- Holds the socket of a drone's video antenna clear of the tail, pointing aft and 38° up.
- Datum: the point on the tail deck's top, on the midline between two M3 screws that stand 13 mm to each side.
- The outer face of the panel that holds the socket, where the nut bears, is centred 25 mm aft of this point and 17.5 mm above it.
- Socket: SMA bulkhead type, thread 6.35 mm, with an 8 mm hexagon behind the panel and a nut in front. The thread is 9 mm long from the hexagon; the antenna needs about 4 mm of it.
- Its 2 mm coaxial lead comes up through a slot in the deck on the midline.
- The antenna is screwed on by hand, often, and gets knocked in landings. The socket mustn't turn.
- 1,000 a year, outdoors.

A slanted tube on a flat foot would need a mould with a sliding core. For 1,000 a year I print it in PA12 powder, which also needs no supports under the slope.

The post is a hexagonal tube, 11.3 mm across flats outside and 8.4 mm inside. The inside keys the socket's 8 mm hexagon with 0.2 mm a side, so hand tightening can't twist the lead.

The end cap is 2.5 mm thick with a 6.5 mm hole. After the cap and a 2.2 mm nut, 4.3 mm of thread is left for the antenna. The bore runs right through the foot, so the lead goes straight down into the deck's slot.

The foot is 33 x 14.5 mm and 3 mm thick, with 3.4 mm holes for the two screws. Knocks load the joint of tube and foot, so curved gussets, 4 mm thick, spread from the tube toward both screws. They come down behind the screws, so the foot runs far enough aft to meet them over about 4 mm of its top. If it ended 4 mm sooner, they would hardly brace the joint: they would catch only the foot's top rear edge, in a strip about 0.7 mm wide.

The part in build123d (millimetres):

```python
"""Antenna post. Carries the video antenna's socket above the tail.

The brief's datum is at (0, 159, 53); y points aft and z up.
"""

import math
from build123d import *

ON_BASE = (Align.CENTER, Align.CENTER, Align.MIN)
BOTH = (1, -1)
M3_CLEAR = 3.2
TUBE = 22
ARM_Z = 37
PLATE, DECK = 3, 2
TUBE_TOP = ARM_Z + TUBE / 2
TOP_Z = TUBE_TOP + PLATE
HIGH_DECK_TOP = TOP_Z + DECK
TAIL_POST = (13, 159)
POST_FLANGE, POST_END, POST_RISE = (33, 14.5, 3), (184, 70.5), 38  # POST_END: y, z of the middle of the cap's outer face
POST_FLATS = 11.3
POST_BORE = 8.4
POST_CAP = 2.5
SMA_HOLE = 6.5


def polar(r, angle):
    return r * math.cos(math.radians(angle)), r * math.sin(math.radians(angle))


def pair(x, y):
    return [(x, y), (-x, y)]


SMA_PLANE = Plane((0, *POST_END), x_dir=(1, 0, 0), z_dir=(0, *polar(1, POST_RISE)))

wide, long, thick = POST_FLANGE
with BuildPart() as post:
    with BuildSketch(Plane.XY.offset(HIGH_DECK_TOP)):
        with Locations((0, TAIL_POST[1] + 2.7)):  # reaches aft, under the gussets
            RectangleRounded(wide, long, 2)
    extrude(amount=thick)
    with BuildSketch(SMA_PLANE):
        RegularPolygon(POST_FLATS / 2, 6, major_radius=False, rotation=30)
    extrude(amount=-36)
    with BuildSketch(Plane(SMA_PLANE.origin, x_dir=(1, 0, 0), z_dir=-SMA_PLANE.y_dir)):  # gussets
        with BuildLine():
            for side in BOTH:
                ThreePointArc((side * 5, -8), (side * 8, -16.5), (side * 14.5, -22))
            Polyline((14.5, -22), (14.5, -24.3), (-14.5, -24.3), (-14.5, -22))
            Line((-5, -8), (5, -8))
        make_face()
    extrude(amount=2, both=True)
    split(bisect_by=Plane.XY.offset(HIGH_DECK_TOP), keep=Keep.TOP)
    with BuildSketch(SMA_PLANE.offset(-POST_CAP)):  # keys the socket's hexagon
        RegularPolygon(POST_BORE / 2, 6, major_radius=False, rotation=30)
    extrude(amount=-40, mode=Mode.SUBTRACT)
    with Locations(SMA_PLANE):
        Cylinder(SMA_HOLE / 2, 2 * POST_CAP, mode=Mode.SUBTRACT)
    with Locations(*[(x, y, HIGH_DECK_TOP) for x, y in pair(*TAIL_POST)]):
        Cylinder(M3_CLEAR / 2 + 0.1, thick, align=ON_BASE, mode=Mode.SUBTRACT)

result = post.part
```
